A brush roller spins in a floating hood under a robot vacuum cleaner. The guard closes the hood from below. x runs along the roller from the robot's centre, y rearward from the roller's axis, z from the floor.

- Hood: foot at z 6.5, outside x −85 to 69, y ±22.3, walls 2 mm.
- Ledges, 1.6 mm proud on its front and rear, at x −50 and 42, 10 mm long, tops at z 19.
- Roller: 38 mm in diameter, x −80 to 65, axis at z 19.
- Its bearing plate, 22.2 mm square, at x −85 to −83, sits loose in a notch open from below. The guard must hold it up and in.
- A 1.5 mm rubber strip behind the roller needs backing down towards the floor.
- The owner removes the guard with two fingers; the chassis has finger room ahead of it, 20 mm wide, at x −41 and 42.
- Beside the hood the chassis floor is open, out to x −95.6 at the bearing's end and to the roller's gear case, at x 76, at the other.
- 100,000 a year.

Removal without tools calls for snaps, so the guard is one ABS moulding with four clips that reach up to the hood's ledges. Each is 12.5 mm long, 1.3 mm thick and 8.5 mm wide at the root. Bending it by its 0.75 mm barb strains the root by 1.5 × 1.3 × 0.75/12.5² = 0.9%, which ABS bears again and again. The holding faces slope at 40 degrees, so a firm pull releases them. A window under each barb lets the mould form it without slides.

The frame is 2 mm thick. Its opening, 146.6 × 31.2 mm, leaves about 1.3 mm beside the roller at the frame's upper face. Two tabs, 16 mm wide, reach into the finger room. An ear at each end, 18 mm wide, reaches out under the opening beside the hood.

At the bearing's end, a post stops the plate from moving outward and a pad carries it from below. Four pegs locate the guard in the hood's corners. A rib, 2.4 mm deep, backs the rubber strip and stops 2.1 mm above the floor.

The part in build123d (millimetres):

```python
"""Roller guard. Here y runs from the robot's centre, so the roller's axis lies at y 17.5."""

import math
from build123d import *

SIDES = (1, -1)  # the signs of a pair
THIN = 2
DRAFT, SHUT_OFF = 0.6, 3  # the lean of moulded faces, and of those on which steel shuts on steel
CLIP_W = 7
CLIP_T = 1.3
CLIP_BARB = 0.75
ROLLER_Y = 17.5
ROLLER_Z = 19
ROLLER_X = (-80, 65)
BLADE_T = 1.5
HOOD_R, HOOD_X, HOOD_FOOT_Z = 20.3, (-85, 69), 6.5
GUARD_CLIPS_X, GUARD_CLIP_W, GUARD_LEDGE, GUARD_WINDOW, GUARD_RETURN, SCRAPER_Y, CAP_W = (-50, 42), 8.5, 1.6, 1.6, 40, 35, 22.2
GUARD_TABS_X = (-41, 42)
GUARD_TAB_Y = -15
GUARD_EARS_X = (-95, 75.5)
GUARD_EAR_Z = (7.5, 9.5)


def tan(degrees):
    return math.tan(math.radians(degrees))


def rect(x0, x1, y0, y1, r=0):
    with BuildSketch() as sketch:
        with Locations(((x0 + x1) / 2, (y0 + y1) / 2)):
            RectangleRounded(abs(x1 - x0), abs(y1 - y0), r) if r else Rectangle(abs(x1 - x0), abs(y1 - y0))
    return sketch.sketch


def centred(w, h, r=0, at=(0, 0)):
    return rect(at[0] - w / 2, at[0] + w / 2, at[1] - h / 2, at[1] + h / 2, r)


def outline(points, r=0):
    """A polygon whose corners are all rounded by r, or singly by a third number."""
    with BuildSketch() as sketch:
        Polygon(*[corner[:2] for corner in points], align=None)
        if r:
            fillet(sketch.vertices(), r)
        for x, y, radius in (corner for corner in points if len(corner) > 2):
            fillet(sketch.vertices().sort_by_distance((x, y))[0], radius)
    return sketch.sketch


def prism(sketch, z0, z1, angle=DRAFT, r=0):
    """The sketch, laid at z0 and extruded to z1; its sides lean in toward z1 by the draft angle, and r rounds its edges there."""
    solids = []
    for face in sketch.faces():
        with BuildPart() as one:
            extrude(face.moved(Pos(0, 0, z0)), abs(z1 - z0), dir=(0, 0, z1 - z0))
            if angle:
                draft([f for f in one.faces() if abs(f.normal_at().Z) < 0.5], Plane((0, 0, z0), z_dir=(0, 0, z1 - z0)), angle)
            if r:
                fillet(one.edges().group_by(Axis.Z)[-(z1 > z0)], r)
        solids += one.solids()
    return Part(solids)


def pad(sketch, z0, z1, angle=DRAFT, r=0):
    add(prism(sketch, z0, z1, angle, r))


def pocket(sketch, z0, z1, angle=DRAFT, r=0):
    add(prism(sketch, z0, z1, angle, r), mode=Mode.SUBTRACT)


HOOD_Y = (ROLLER_Y - HOOD_R - THIN, ROLLER_Y + HOOD_R + THIN)


def clip(root, catch, ramp=0, width=CLIP_W, taper=DRAFT):
    """A snap arm from z = root with its barb toward +x, which holds at z = catch; with a ramp it lets go when it is pulled."""
    way = math.copysign(1, catch - root)
    crest, lean = catch + ramp * way, abs(catch - root) * tan(DRAFT)
    tip = crest + 3 * way
    with BuildPart() as arm:
        with Locations(Plane.XZ.location):
            pad(outline([(-CLIP_T - lean, root), (-lean, root), (0, catch), (CLIP_BARB, crest), (CLIP_BARB, crest + 0.6 * way), (-0.4, tip), (-CLIP_T + 0.05, tip)]), -width, width, 0)
        add(prism(centred(10, width), root, tip, taper), mode=Mode.INTERSECT)
    return arm.part


def guard_clip_places():
    reach = HOOD_R + THIN + GUARD_LEDGE + 0.05
    return [Location((x, ROLLER_Y + s * reach), (0, 0, -90 * s)) for x in GUARD_CLIPS_X for s in SIDES]


def clip_window():
    """The mould reaches the barb through it."""
    return rect((HOOD_FOOT_Z - ROLLER_Z) * tan(DRAFT), GUARD_WINDOW, -GUARD_CLIP_W / 2, GUARD_CLIP_W / 2)


def guard_ears():
    """The plans of the two ears at the guard's ends, each with that of the post that carries it."""
    posts = [(x - side * 0.2, x - side * (0.2 + THIN)) for x, side in zip(HOOD_X, SIDES)]
    return [[rect(x0, x, ROLLER_Y - 9, ROLLER_Y + 9) for x in (tip, x1)] for (x0, x1), tip in zip(posts, GUARD_EARS_X)]


z0, z1 = HOOD_FOOT_Z - THIN, HOOD_FOOT_Z
with BuildPart() as guard:
    pad(rect(HOOD_X[0] - 2.2, HOOD_X[1] + 2.2, HOOD_Y[0] - 4, HOOD_Y[1] + 4, 3), z0, z1, 0)
    pocket(rect(ROLLER_X[0] - 0.8, ROLLER_X[1] + 0.8, ROLLER_Y - 15.6, ROLLER_Y + 15.6, 2), z0, z1, 0)
    for x in GUARD_TABS_X:  # a fingertip hooks behind each tab and pulls the guard off its clips
        pad(rect(x - 8, x + 8, GUARD_TAB_Y, HOOD_Y[0], 2), z0, z1, 0)
    pad(rect(ROLLER_X[0] - 2, ROLLER_X[1] + 2, SCRAPER_Y + BLADE_T, SCRAPER_Y + BLADE_T + 1.5), z0, z0 - 2.4, 0)  # backs the scraper
    for ear, post in guard_ears():
        pad(post, z1, GUARD_EAR_Z[1], 0)
        pad(ear, *GUARD_EAR_Z, 0)
    pad(guard_ears()[0][1], GUARD_EAR_Z[1], ROLLER_Z - 4.5)  # holds the bearing cap in
    pad(rect(HOOD_X[0] - 1, HOOD_X[0] + THIN - 0.1, ROLLER_Y - 9, ROLLER_Y + 9), z1, ROLLER_Z - CAP_W / 2 - 0.1, 0)  # and up
    with Locations((sum(HOOD_X) / 2, ROLLER_Y)):  # pegs in the hood's corners locate it
        with GridLocations(HOOD_X[1] - HOOD_X[0] - 3 * THIN - 0.2, 2 * HOOD_R - 4.2, 2, 2):
            pad(centred(THIN, 4, 0.9), z1, z1 + 3, 3)
    with Locations(*guard_clip_places()):  # each lets go at about 8 N
        add(clip(z1, ROLLER_Z, CLIP_BARB / tan(GUARD_RETURN), GUARD_CLIP_W, SHUT_OFF))
        pocket(clip_window(), z1, z0, -1)

result = guard.part
```
